Please design the gear on the shaft of a 60 mm servomotor, which drives a robot's wrist axis. It turns a 30-tooth, module 1 wheel at 25 mm centres.

All positions are from the motor's flange face, outward. The shaft steps from 12 to 9 mm in diameter at 4 mm and ends at 25 mm. Its key is 3 mm wide, stands 1.2 mm proud and runs from 12 to 23 mm. There is no thread in the shaft's end. The wheel's teeth lie from 14.5 to 24.5 mm. The room round the gear is 26 mm in diameter and ends at 27.5 mm.

Peak torque is 1.9 N m at up to 5,000 rpm, with constant reversing, in grease. The gear must not creep along the shaft, and has to come off again when a motor is changed. Quantity: 360 a year.

The centre distance gives 20 teeth and a 22 mm tip diameter. The teeth run from 13 to 24 mm, so 9.5 mm meshes with the wheel. At 1.9 N m the tooth force is 190 N, and the bending stress about 190 / (9.5 × 0.32) = 63 MPa.

With no thread in the shaft's end, the gear has to be locked from the side. A hub reaches back to the shaft's step at 4 mm and carries an M4 set screw at 8.5 mm, opposite the keyway. The wall there is 4 mm, which takes a 4 mm screw flush.

The hub is 17 mm in diameter, just under the 17.5 mm root circle, so the hob runs out over it freely. The keyway is 1.4 mm deep and leaves about 2.7 mm of steel below the tooth roots. I use heat-treated 42CrMo4, harden the teeth by induction, and then grind the 9 mm bore.

The model, in build123d:

```python
"""Motor pinion."""

import math
from functools import cache
from typing import NamedTuple
from build123d import *

WAYS = {"+x": (1, 0, 0), "-x": (-1, 0, 0), "+y": (0, 1, 0), "-y": (0, -1, 0), "+z": (0, 0, 1), "-z": (0, 0, -1)}


def facing(way, x=0, y=0, z=0):
    """A place whose z points that way; its x is x, or y if the way is along x."""
    return Plane((x, y, z), x_dir=WAYS["+y" if "x" in way else "+x"], z_dir=WAYS[way]).location


HERE = Location()
EDGE = 0.5
PITCH = {3: 0.5, 4: 0.7, 5: 0.8, 6: 1, 8: 1.25, 10: 1.5, 12: 1.75, 16: 2, 20: 2.5}
TAP_DRILL = {3: 2.5, 4: 3.3, 5: 4.2, 6: 5, 8: 6.8, 10: 8.5, 12: 10.2, 16: 14, 20: 17.5}
HEAD = {3: 5.5, 4: 7, 5: 8.5, 6: 10, 8: 13, 10: 16, 12: 18, 16: 24}
DRILL_POINT = 140
KEYS = {2: (0.8, 1), 3: (1.2, 1.4), 5: (2, 2.3), 6: (2.5, 2.8), 10: (3, 3.3)}  # DIN 6885, by width: how far the key stands proud, and the depth of the hub's keyway


def circle_of(count, diameter, first=0, step=None):
    turns = [math.radians(first + k * (step or 360 / count)) for k in range(count)]
    return [(diameter / 2 * math.cos(a), diameter / 2 * math.sin(a)) for a in turns]


def oblong(x0, x1, y0, y1, radius=0):
    return [(x0, y0, radius), (x1, y0, radius), (x1, y1, radius), (x0, y1, radius)]


def outline(shape, inset=0):
    """A sketch from a diameter, or from corners (x, y, radius)."""
    with BuildSketch() as sketch:
        if isinstance(shape, (int, float)):
            Circle(shape / 2 - inset)
        else:
            points = [corner[:2] for corner in shape]
            area = sum(a[0] * b[1] - b[0] * a[1] for a, b in zip(points, points[1:] + points[:1]))
            Polygon(*points[::1 if area > 0 else -1], align=None)
            for x, y, radius in (corner for corner in shape if any(corner[2:])):
                fillet(sketch.vertices().sort_by_distance((x, y, 0))[0], radius)
            if inset:
                offset(amount=-inset, kind=Kind.INTERSECTION)
    return sketch.sketch


def pad(at, shape, height, draft=0, top=0, foot=0, inset=0):
    """An extrusion with draft, and with rounded top and foot edges."""
    with BuildPart() as part:
        extrude(outline(shape, inset), height, taper=draft)
        if top:
            fillet(part.edges().group_by(Axis.Z)[-1], top)
        if foot:
            fillet(part.edges().group_by(Axis.Z)[0], foot)
    return part.part.moved(at)


def brick(x0, x1, y0, y1, z0, z1, radius=0):
    return pad(Pos(0, 0, z0), oblong(x0, x1, y0, y1, radius), z1 - z0)


class Round(NamedTuple):
    """A turned shape: steps (diameter, from, to) along z, outside and inside; a fourth number ends a cone."""
    outer: list
    inner: list = ()
    edge: float = EDGE
    grooves: list = ()  # outside: (root diameter, from, to)

    def profile(self):
        """The half section as (radius, z), with its square outer corners chamfered."""
        ends = lambda steps: [p for d, z0, z1, *cone in steps for p in ((d / 2, z0), ((cone or [d])[0] / 2, z1))]
        inner = self.inner or [(0, self.outer[0][1], self.outer[-1][2])]
        ring = [Vector(p) for p in dict.fromkeys(ends(self.outer) + ends(inner)[::-1])]
        points = []
        for before, corner, after in zip(ring[-1:] + ring, ring, ring[1:] + ring[:1]):
            a, b = corner - before, after - corner
            size = min(self.edge, a.length / 2.5, b.length / 2.5)
            if corner.X > 0 and size >= 0.15 and a.normalized().cross(b.normalized()).Z > 0.99:
                points += [corner - a.normalized() * size, corner + b.normalized() * size]
            else:
                points.append(corner)
        return [(p.X, p.Y) for p in points]


def turned(shape, at=HERE):
    with BuildPart() as part:
        with BuildSketch(Plane.XZ):
            Polygon(*shape.profile(), align=None)
            for root, z0, z1 in shape.grooves:
                add(outline(oblong(root / 2, root, z0, z1)), mode=Mode.SUBTRACT)
        revolve(axis=Axis.Z)
    return part.part.moved(at)


class Drilled(NamedTuple):
    """A hole that goes down from its place."""
    at: Location
    d: float
    depth: float
    tap: int = 0
    thread: float = 0  # depth of the thread
    bore: float = 0  # a counterbore, which rises from the place by sunk
    sunk: float = 0
    cone: float = 0  # a countersink's diameter
    reamed: bool = False
    fine: float = 0  # a fine thread's pitch


@cache
def hole_shape(d, depth, tap, thread, bore, sunk, cone, *_):
    point = d / 2 / math.tan(math.radians(DRILL_POINT / 2))
    neck = thread or (cone and (cone - d) / 2)
    steps = [(0, -depth - point, -depth, d), (d, -depth, -neck)]
    steps += [(tap, -neck, 0)] if tap else [(d, -neck, 0, cone)] if cone else []
    return turned(Round(steps + ([(bore, 0, sunk)] if sunk else []), edge=0))


def drill(holes):
    add([hole_shape(*hole[1:]).moved(hole.at) for hole in holes], mode=Mode.SUBTRACT)


def tap_hole(at, size, thread, fine=0):
    return Drilled(at, size - fine if fine else TAP_DRILL[size], thread + 2 * PITCH[size], size, thread, fine=fine)


class Gear(NamedTuple):
    module: float
    teeth: int
    z0: float
    z1: float

    @property
    def radius(self):
        return self.module * self.teeth / 2

    @property
    def tip(self):
        return self.module * (self.teeth + 2)


PRESSURE_ANGLE, BACKLASH = 20, 0.05


def cut_teeth(gear):
    """Cuts the involute gaps; a tooth stands on +x."""
    involute = lambda a: math.tan(a) - a
    angle = math.radians(PRESSURE_ANGLE)
    base, root, out = gear.radius * math.cos(angle), gear.radius - 1.25 * gear.module, gear.tip / 2 + 0.2
    half = lambda r: (math.pi * gear.module / 2 + BACKLASH) / (2 * gear.radius) - involute(angle) + involute(math.acos(min(base / r, 1)))
    point = lambda r, side: (r * math.cos(half(r)), side * r * math.sin(half(r)))
    low = max(base, root)
    with BuildSketch() as gap:
        with BuildLine():
            for side in (1, -1):
                ThreePointArc(point(low, side), point((low + out) / 2, side), point(out, side))
            Polyline(*dict.fromkeys([point(low, 1), point(root, 1), point(root, -1), point(low, -1)]))
            Line(point(out, 1), point(out, -1))
        make_face()
    cutter = extrude(gap.sketch, gear.z1 - gear.z0, dir=(0, 0, 1), mode=Mode.PRIVATE)
    with PolarLocations(0, gear.teeth, 180 / gear.teeth):
        add(cutter.moved(Pos(0, 0, gear.z0)), mode=Mode.SUBTRACT)


class Motor(NamedTuple):
    """The flange face is z = 0, and the shaft points to +z with its key on +x."""
    side: float
    pilot: float
    pilot_height: float
    circle: float
    screw: int
    flange: float
    stator: float
    brake: float
    encoder: float
    shaft: float
    reach: float
    key: float  # width
    compact: bool = False  # its plugs lie flat on the -x side, and their leads leave to the rear

    @property
    def spots(self):
        return circle_of(4, self.circle, 45)

    @property
    def length(self):
        return self.stator + self.brake + self.encoder

    @property
    def shoulder(self):
        return self.pilot_height + 1

    def section(self, cut):
        h, c = self.side / 2, self.side / 2 - cut
        return [(h, -c), (h, c), (c, h), (-c, h), (-h, c), (-h, -c), (-c, -h), (c, -h)]

    @property
    def waist(self):
        return self.section(self.side - (self.circle - HEAD[self.screw] - 2) / math.sqrt(2))

    @property
    def power_plug(self):
        if self.compact:
            return facing("-x", -self.side / 2 - PLUG_HEIGHT, 8, 7 - self.stator)
        return facing("+y", 0, self.side / 2 + PLUG_HEIGHT, 18 - self.stator)

    @property
    def encoder_plug(self):
        if self.compact:
            return facing("-x", -self.side / 2 - PLUG_HEIGHT, -4, self.encoder / 2 - self.length)
        return facing("+y", 0, 0.3 * self.side + PLUG_HEIGHT, self.encoder / 2 - self.length)


PLUG_HEIGHT = 10
SMALL_MOTOR = Motor(60, 50, 3, 70, 5, 7, 57, 26, 20, 9, 25, 3, compact=True)


def cut_keyway(shaft, key, z0, z1):
    add(brick(0, shaft / 2 + KEYS[key][1], -key / 2, key / 2, z0, z1), mode=Mode.SUBTRACT)


MOTOR_PINION = Gear(1, 20, 13, 24)
PINION_HUB, PINION_LOCK_Z = 17, 8.5
MOTOR_PINION_BLANK = Round([(PINION_HUB, SMALL_MOTOR.shoulder, MOTOR_PINION.z0), (MOTOR_PINION.tip, MOTOR_PINION.z0, MOTOR_PINION.z1)], [(SMALL_MOTOR.shaft, SMALL_MOTOR.shoulder, MOTOR_PINION.z1)], 0.3)
MOTOR_PINION_HOLES = [tap_hole(facing("-x", -PINION_HUB / 2, 0, PINION_LOCK_Z), 4, 6)]

with BuildPart() as pinion:
    add(turned(MOTOR_PINION_BLANK))
    cut_teeth(MOTOR_PINION)
    cut_keyway(SMALL_MOTOR.shaft, SMALL_MOTOR.key, 0, MOTOR_PINION.z1)
    drill(MOTOR_PINION_HOLES)

result = pinion.part
```
